This part carries a free side wheel under a pool robot's tray. Datum: wheel centre, Y along the axle, Z up, mm.

The wheel is 49 across and 10 wide, with a hub 17 long. Its axle pin has a 7 shank, a neck of 5.6 and a cap of 13.5. Its barbs catch 23.2 from the cap's underside and need a recess 12 across.

The tray's underside is at Z 28.5. A socket there, centred over the wheel's centre and 12.25 in X by 16.25 in Y at its tightest, runs up to an open top edge at Z 40.5. The fork must push in from below by hand and hold without further parts. The wheel's well is 64 long in X and begins 20 inboard of the wheel's centre.

Set down full of water, the robot puts 45 N on each side wheel. Chlorinated water. 100,000 a year.

Pushing in by hand without screws means snap prongs, and acetal bends repeatedly without cracking. The fork is one moulding: two 3 mm cheeks, 18 mm apart for the 17 mm hub, under a plate that bears on the tray along its middle, at X 0; mould draft leaves its two ends in X 0.15 mm lower. The 45 N therefore goes through the plate, not the snaps.

Two prongs, 12 mm wide and 1.6 to 2 mm thick, rise through the socket. Their barbs catch at Z 40.65, just over its edge. Each prong bends about 0.6 mm over 12 mm of length, a strain near 1 %.

The cheeks are 30 mm wide, with a rib outside each above the axle. One has a 7.2 mm hole for the shank, the other 5.8 mm for the neck, with a 12 mm recess 1 mm deep for the barbs.

The mould parts across the wheel's plane; a slide on each side forms the axle's hole.

The model, in build123d:

```python
"""Side fork."""

import math
from functools import cache
from build123d import *

DRAFT = 1
BARB = 0.6
ENDS = (0, 180)
FLANGE_Z = 53
SOCKET_Z = 65
WHEEL_R = 24.5
AXLE_SINK_D = 12
AXLE_SINK = 1
AXLE_D = 7
AXLE_NECK_D = 5.6
FORK_GAP, FORK_T, FORK_W, FORK_TOP_W, FORK_DROP, FORK_CORNER = 18, 3, 30, 28.5, 11, 11
FORK_RIB_W, FORK_RIB_Z = 2.4, 10
FORK_H, FORK_CATCH = FLANGE_Z - WHEEL_R, SOCKET_Z - WHEEL_R + 0.15
PRONG_W, PRONG_Y, PRONG_T, PRONG_TIP = 12, 8, 1.6, 4


def outline(plane, *corners):
    """A polygon on a plane; a corner with a third number is rounded to that radius."""
    points = [corner[:2] for corner in corners]
    anticlockwise = sum(a[0] * b[1] - a[1] * b[0] for a, b in zip(points, points[1:] + points[:1])) > 0
    with BuildSketch(plane) as sketch:
        Polygon(*(points if anticlockwise else points[::-1]), align=None)
        for u, v, *radius in corners:
            if radius:
                fillet(sketch.vertices().sort_by_distance((u, v, 0))[0], *radius)
    return sketch.sketch


def section(*corners):
    """A profile of corners (r, z), to be revolved about Z."""
    return outline(Plane.XZ, *corners)


def mirrored(*corners):
    """The corners of a half outline, followed by their images across its second axis."""
    return [*corners, *[(-u, *rest) for u, *rest in reversed(corners)]]


def slope(length, angle=DRAFT):
    return length * math.tan(math.radians(angle))


def turns(angles):
    return [Rot(0, 0, angle) for angle in angles]


def drafted(sketch, amount, angle=DRAFT, both=False):
    """A sketch extruded with mould draft, so that it narrows away from its plane; its faces stay planes and cones."""
    with BuildPart() as solid:
        for face in sketch.faces():
            plane = Plane(face)
            ahead = Solid.extrude_taper(plane.to_local_coords(face), (0, 0, abs(amount)), angle)
            behind = ahead.mirror(Plane.XY)
            add([plane.location * prism for prism in ([ahead, behind] if both else [ahead if amount > 0 else behind])])
    return solid.part


def peg(d, root, tip, angle=DRAFT):
    """A round boss or core pin along Z, d across at its root and drafted toward its tip."""
    r = d / 2
    with BuildPart() as solid:
        revolve(section((0, root), (r, root), (r - slope(abs(tip - root), angle), tip), (0, tip)), Axis.Z)
    return solid.part


@cache
def fork_yoke(top):
    """Two ribbed cheeks under a plate at that height; the axle runs along Y through the origin, with its cap at -Y."""
    inner, outer = FORK_GAP / 2, FORK_GAP / 2 + FORK_T
    bow = [*mirrored((inner, -FORK_DROP - 1), (inner, FORK_H - FORK_T, 1)), (-outer, -FORK_DROP - 1), (-outer, top), (outer, top), (outer, -FORK_DROP - 1)]
    cheek = mirrored((FORK_W / 2 + 0.2, -FORK_DROP, FORK_CORNER), (FORK_TOP_W / 2, FORK_H + 1))
    rib = [(outer - 1, FORK_RIB_Z - 1), (outer + 1, FORK_RIB_Z + 1), (outer + 1.8, top - 0.2), (outer - 1, top - 0.2)]
    with BuildPart() as yoke:
        add(drafted(outline(Plane.YZ, *bow), FORK_W / 2 + 1, 0.6 * DRAFT, both=True))
        extrude(outline(Plane.XZ, *cheek), outer + 1, both=True, mode=Mode.INTERSECT)
        with Locations(*turns(ENDS)):
            add(drafted(outline(Plane.YZ, *rib), FORK_RIB_W / 2, both=True))
        with Locations(Rot(-90, 0, 0)):
            add(peg(AXLE_D + 0.2, 0, -outer - 1, 0), mode=Mode.SUBTRACT)
            add(peg(AXLE_NECK_D + 0.2, 0, outer, 0), mode=Mode.SUBTRACT)
            add(peg(AXLE_SINK_D, outer + 1, outer - AXLE_SINK), mode=Mode.SUBTRACT)
    return yoke.part


prong = [(PRONG_Y - PRONG_T - 0.4, FORK_H - 1), (PRONG_Y, FORK_H - 1), (PRONG_Y, FORK_CATCH), (PRONG_Y + BARB + 0.1, FORK_CATCH),
         (PRONG_Y + BARB + 0.1, FORK_CATCH + 0.8), (PRONG_Y - 0.6, FORK_CATCH + PRONG_TIP), (PRONG_Y - PRONG_T, FORK_CATCH + PRONG_TIP)]
with BuildPart() as fork:
    add(fork_yoke(FORK_H))
    with Locations(*turns(ENDS)):
        add(drafted(outline(Plane.YZ, *prong), PRONG_W / 2, 0.6 * DRAFT, both=True))

result = fork.part
```
